Needed: the structural core of a robotic mower's driven wheel, 120,000 a year. Distances run along the axle, outward from the mower's middle, in mm.
- Hub: a steel hexagon, 22 across flats, its corners rounded by 1, from 226 to 244, then a 16 spigot to 248. There a 24 washer and a nut clamp the wheel against the hexagon's shoulder.
- Tread: TPU moulded on, outer radius 115 plus lugs to 123, from 206 to 270. Its seat has a radius of 110.5.
- Cover: radius 106.5, lying from 263 outward. Its five snap hooks are 10 wide there and catch behind the face at 244. They stand at radius 63 to 65.2, with barbs to 65.9, at 67° and every 72° on.
- The fixed drive housing has a 37 nose that ends at 222.
- Torque 14 N m peak; 80 N upward and 44 N sideways at the lugs.
- Long wet grass winds round anything that turns.

Torque enters through a small hexagon and leaves at a large rim, so the wheel is a 4 mm web with ribs on both faces. Glass-filled nylon stands the hexagon's pressure. The recess drafts open from 22.1 mm at the web to 22.5 mm at 226, so the flats bear first at the web, and once the steel has pressed in by 0.06 mm, 6 mm of their length carries. 14 N m on the bearing halves of six flats, each 5.8 x 6 mm at a mean lever of 2.9 mm, gives 23 MPa; moist, this nylon breaks at about 100 MPa.

The web lies at 244 to 248, where shoulder and washer clamp it, and the mould parts there. The spigot is just as long as the web is thick, so on a flat web the washer would land on steel, and a web moulded 0.1 mm thin would be left loose. A pad 26 mm across therefore raises the web's outer face round the hole by 0.2 mm, to 248.2; a web 0.1 mm thin still stands 0.1 mm proud of the spigot, and is clamped. Rim and ribs draft away from the web on both sides. Ten ribs on each face run out to the rim and carry the side force. The outer ones end at 263 and back the cover's edge.

A ring 54 mm across reaches inward to 208, over the housing's nose, and overlaps it by 14 mm. Grass has to turn a corner before it finds the axle. Five windows in the web, 6 x 10.6 mm, let the cover's hooks through, and their outer edge at radius 65.3 holds the barbs. The gate sits on the rim, where the tread hides it.

The model, in build123d:

```python
"""Wheel body. Rim, web and ribs, with a hexagon for the hub and a ring that keeps grass off the axle."""

import math
from itertools import accumulate
from build123d import *

WALL = 3
RIM_R = 110.5
WHEEL_Y0 = 206
WHEEL_Y1 = 270
SPOKES = 5
HUB_Y, HUB_AF, HUB_SPIGOT, WEB_Y, WEB_T = 226, 22, 16, 244, 4
NUT_Y = WEB_Y + WEB_T
PAD_D, PAD_H = 26, 0.2  # lifts the washer off the hub's spigot, so that it clamps the web
HOOK_R = 63
HOOK_T = 2.2
HOOK_W = 10
HOOK_ANGLE = 67
RIB_TOP_Y = 263


def tan(angle):
    return math.tan(math.radians(angle))


def polar(r, angle):
    return r * math.cos(math.radians(angle)), r * math.sin(math.radians(angle))


def rect(x, y, length, width, r=0):
    return [(x + i * length / 2, y + j * width / 2, r) for i, j in ((-1, -1), (1, -1), (1, 1), (-1, 1))]


def outline(corners, inset=0, z=0):
    """A polygon (x, y, radius) with round corners, moved inward by inset."""
    points = [Vector(x, y, z) for x, y, _ in corners]
    turn = math.copysign(1, sum(a.cross(b).Z for a, b in zip(points, points[1:] + points[:1])))
    ends = []
    for k, (point, (*_, r)) in enumerate(zip(points, corners)):
        come, go = (point - points[k - 1]).normalized(), (points[(k + 1) % len(points)] - point).normalized()
        normals = [Vector(-way.Y, way.X) * turn for way in (come, go)]
        point = point + (normals[0] + normals[1]) * (inset / (1 + normals[0].dot(normals[1])))
        r = r and max(r - inset * math.copysign(1, come.cross(go).Z * turn), 0.3)
        half = math.acos(come.dot(go)) / 2
        ends.append((point - come * r * math.tan(half), point + (go - come).normalized() * r * (1 / math.cos(half) - 1), point + go * r * math.tan(half), r))
    edges = []
    for (a, middle, b, r), (following, *_) in zip(ends, ends[1:] + ends[:1]):
        edges += ([Edge.make_three_point_arc(a, middle, b)] if r else []) + [Edge.make_line(b, following)]
    return Wire(edges)


def ring(half, steps=None):
    """A smooth closed curve through its half at +y."""
    steps = steps or [0, *accumulate((b - a).length for a, b in zip(half, half[1:]))]
    return Wire([Edge.make_spline([Vector(p.X, side * p.Y, p.Z) for p in half], [(0, side, 0), (0, -side, 0)], parameters=steps, scale=False) for side in (1, -1)])


def headings(half):
    """The way that such a curve runs at each of its stations."""
    inner = [((b - a).normalized() * (c - b).length + (c - b).normalized() * (b - a).length).normalized() for a, b, c in zip(half, half[1:], half[2:])]
    return [Vector(0, 1, 0), *inner, Vector(0, -1, 0)]


def curve(stations, inset=0, z=0):
    """A level smooth outline through stations (x, y), moved inward by inset."""
    half = [Vector(x, y, z) for x, y in stations]
    steps = [0, *accumulate((b - a).length for a, b in zip(half, half[1:]))]
    return ring([p + Vector(way.Y, -way.X) * inset for p, way in zip(half, headings(half))], steps)


def tiers(shape, *levels, at=Plane.XY):
    """A solid through levels (inset, z) of one polygon or smooth outline."""
    draw = outline if len(shape[0]) == 3 else curve
    return Solid.make_loft([at * draw(shape, inset, z) for inset, z in levels], ruled=True)


def prism(shape, z0, z1, inset=0, draft=1, at=Plane.XY):
    """The outline at z0, drawn to z1 and narrowing on its way by the draft."""
    return tiers(shape, (inset, z0), (inset + abs(z1 - z0) * tan(draft), z1), at=at)


def turned(*profile):
    """A profile (r, z) revolved about z."""
    return Solid.revolve(Face(Wire.make_polygon([(r, 0, z) for r, z in profile])), 360, Axis.Z)


def tube(d, wall, z0, z1, draft=0.5):
    """A round wall, d across its outside at z0, that thins toward z1."""
    lean = abs(z1 - z0) * tan(draft)
    return turned((d / 2, z0), (d / 2 - lean, z1), (d / 2 - wall + lean, z1), (d / 2 - wall, z0))


def rib(a, b, z0, z1, t=2, draft=0.5):
    """A rib from a to b (x, y), t thick at its root z0."""
    (xa, ya), (xb, yb) = a, b
    place = Location(((xa + xb) / 2, (ya + yb) / 2, 0), math.degrees(math.atan2(yb - ya, xb - xa)))
    return place * prism(rect(0, 0, math.dist(a, b), t), z0, z1, 0, draft)


def hexagon(across_flats, r=0):
    return [(*polar(across_flats / math.sqrt(3), 60 * k), r) for k in range(6)]


RIM_Y0, RIM_Y1 = WHEEL_Y0, WHEEL_Y1 - WALL


def rim_outside():
    lean = lambda y: abs(y - WEB_Y) * tan(0.6)
    return [(RIM_R - lean(RIM_Y0), RIM_Y0), (RIM_R, WEB_Y), (RIM_R - lean(RIM_Y1), RIM_Y1)]


with BuildPart() as wheel:
    with BuildSketch(Plane.XZ):
        Polygon(*rim_outside(), (RIM_R - 3.2, RIM_Y1), (RIM_R - 3.5, NUT_Y), (PAD_D / 2, NUT_Y), (PAD_D / 2, NUT_Y + PAD_H),
                (HUB_SPIGOT / 2 + 0.1, NUT_Y + PAD_H), (HUB_SPIGOT / 2 + 0.1, WEB_Y),
                (RIM_R - 3.5, WEB_Y), (RIM_R - 3.05, RIM_Y0), align=None)
    revolve(axis=Axis.Z)
    add([prism(hexagon(HUB_AF + 7, 4), WEB_Y, HUB_Y, 0, 0.6), tube(54, 3, WEB_Y, WHEEL_Y0 + 2, 0.6), tube(44, 2.5, NUT_Y, RIB_TOP_Y, 0.6)])
    with PolarLocations(0, 2 * SPOKES, HOOK_ANGLE + 90 / SPOKES):
        add([rib((25.5, 0), (RIM_R - 2, 0), WEB_Y, WHEEL_Y0 + 14, 2.4, 0.6), rib((20.8, 0), (RIM_R - 2, 0), NUT_Y, RIB_TOP_Y, 2.2, 0.6)])
    with PolarLocations(0, 6):
        add(rib((13, 0), (25.5, 0), WEB_Y, HUB_Y + 1, 2.2, 0.6))
    add(prism(hexagon(HUB_AF + 0.1), WEB_Y, HUB_Y, 0, -0.6), mode=Mode.SUBTRACT)
    with BuildSketch(Plane.XY.offset(WEB_Y)):  # windows for the cover's hooks
        with PolarLocations(HOOK_R + HOOK_T + 0.1 - 3, SPOKES, HOOK_ANGLE):
            RectangleRounded(6, HOOK_W + 0.6, 0.3)
    extrude(amount=WEB_T, mode=Mode.SUBTRACT)

result = wheel.part
```
